On a driverless truck the removable front cover meets each side panel edge to edge, with a 2 mm gap; both are 2 mm sheet. This part sits inside the joint, belongs to the side panel and takes the cover's screws, which are undone at every service. Datum: the panel's front edge and lower edge. The M6 screws are 13 mm ahead of the front edge. Three hold the cover, at heights of 35, 363 and 897 mm; a fourth, at 938 mm, holds a separate band above it. The deck's top is at 12.5 mm and the panel ends at 1,020 mm. The cover stands on the deck, so the screws only hold it in place. Dust should not blow through the gap. There is one on each side, so 300 a year.

An M6 thread in 2 mm sheet has two turns and wouldn't last through regular service. A strip of 6 mm S235 behind the joint gives six turns, and an M6 × 8 screw through the sheet ends flush with its back.

The strip is 50 mm wide. 26 mm lie behind the side panel, where it is welded on, and 24 mm stand out ahead as a ledge for the cover to lie on. The screws are then 11 mm from its front edge. It also closes the 2 mm gap from behind along its own length and stiffens the panel's free edge. Ending at 980 mm, it would leave the top 40 mm open to dust, so it runs on to 1,012.5 mm. That is 5.5 mm below the hood's top sheet, which is 2 mm thick and level with the panel's top edge. The 5.5 mm at each end let the strip go in with the panel, but dust would blow in there too. So once the panel is on, a piece of self-adhesive foam tape, 8 mm thick, 15 mm wide and 50 mm long, is pressed in at each end from inside, flush with the strip's outer face. The lower piece sticks to the deck, whose edge lies 3 mm further in, and the upper one to the hood's sheet; the strip squeezes both to 5.5 mm.

It runs in one piece from 18 to 1,012.5 mm, so cover and band line up on the same face, and its lower end stays 5.5 mm clear of the deck. It is laser-cut with its four holes and then tapped. It has no hand, so one piece serves both sides.

The part in CadQuery (millimetres):

```python
"""Cover rail, drawn flat: x runs rearward from the cabinet's front, y up from the floor, z through the thickness.

The brief's datum, the side panel's front lower corner, is at x = 150, y = 310.
"""

import cadquery as cq

COVER_SCREW_X, COVER_SCREW_Z, BAND_SCREW_Z = 137, (345, 673, 1207), 1248
RAIL_X, RAIL_W, RAIL_T, RAIL_Z0, RAIL_Z1 = 126, 50, 6, 328, 1322.5  # 5.5 clear of deck and hood, filled with foam tape

rail = (
    cq.Workplane("XY", origin=(RAIL_X, RAIL_Z0, 0))
    .box(RAIL_W, RAIL_Z1 - RAIL_Z0, RAIL_T, centered=False)
    .edges("|Z")
    .fillet(3)
    .faces(">Z")
    .workplane(origin=(0, 0, 0))
    .pushPoints([(COVER_SCREW_X, z) for z in (*COVER_SCREW_Z, BAND_SCREW_Z)])
    .hole(6)
)

result = rail
```
